When someone pulls at a locked airlock door, an electromagnet holds it by a single M4 screw. I need the member inside the door that takes this pull, 600 N toward the chamber, and spreads it across the door.

The door is 491 wide. Its outer skin is stainless, 1.2 thick, with sides folded back at an inside radius of 1.2. Take depths from its outer face. The screw sits 130.5 from the free edge and 362 from the hinge axis. It comes through the floor of a welded cup, whose underside is flat and lies at depth 15.8. A sensor magnet, 75 from the screw toward the hinges, reaches down to depth 18. Along the free edge a 4 mm plate carries the latch; it lies on the skin, from 3 to 58 in from the edge, and ends 13 below the screw's level. The skin's top fold is 30 above the screw. The hollow is dry. 600 a year.

Held at the hinge axis and at its own latch end, the member sees 600 x 362 x 127.5 / 489.5 = 57 N m. Only 14.6 mm of depth is free between skin and cup, so it has to use the skin as part of its section.

It is a channel of 2 mm stainless 304 with its back against the cup and its legs welded to the outer skin. Together they form a closed box. Beside the screw's hole the stress is 57,000 x 7.6 / 4,300 = 100 MPa, half of what 304 bears before it yields. The open channel alone would reach 57,000 x 9.6 / 1,890 = 290 MPa and bend for good.

The channel is 26 wide, so its lower leg meets the latch plate and is welded to it. It is 485 long and stops 3 short of the door's edges, clear of the skin's bends. A hole of 5.4 takes an M4 clinch nut.

Laser cutting and two folds make it without a tool.

CAD program (CadQuery, mm):

```python
"""Armature seat. A channel across the door; with the outer skin it forms a box that bears the lock's 600 N.

z = 0 is the face against the cup, at depth 15.8, and -z points to the outer skin. x = 0 is the door's middle, and -x points to its free edge.
"""

import cadquery as cq

SKIN = 1.2
PLATE = 2
REBATE = 35  # from the face back to the door's seat
CLINCH_D = 5.4
DOOR_W = 491
STILE_EDGE = 3
LOCK_X = 115
LOCK_FACE_T = 3
ARMATURE_H = 26
ARMATURE_T = 8
ARMATURE_PAD = 7
ARMATURE_DEPTH = REBATE - LOCK_FACE_T - ARMATURE_T
SEAT_H = ARMATURE_DEPTH - ARMATURE_PAD - 2 * SKIN


def channel(t, width, legs, length):
    """A U channel along x with its back on z = 0 and its legs down. The inside radius is t."""
    outside = (
        cq.Workplane("XY", origin=(0, 0, -legs))
        .box(length, width, legs, centered=(True, True, False))
        .edges("|X and >Z")
        .fillet(2 * t)
    )
    inside = (
        cq.Workplane("XY", origin=(0, 0, -legs))
        .box(length, width - 2 * t, legs - t, centered=(True, True, False))
        .edges("|X and >Z")
        .fillet(t)
    )
    return outside.cut(inside)


result = (
    channel(PLATE, ARMATURE_H, SEAT_H, DOOR_W - 2 * STILE_EDGE)
    .faces(">Z")
    .workplane(origin=(-LOCK_X, 0, 0))
    .hole(CLINCH_D)
)
```
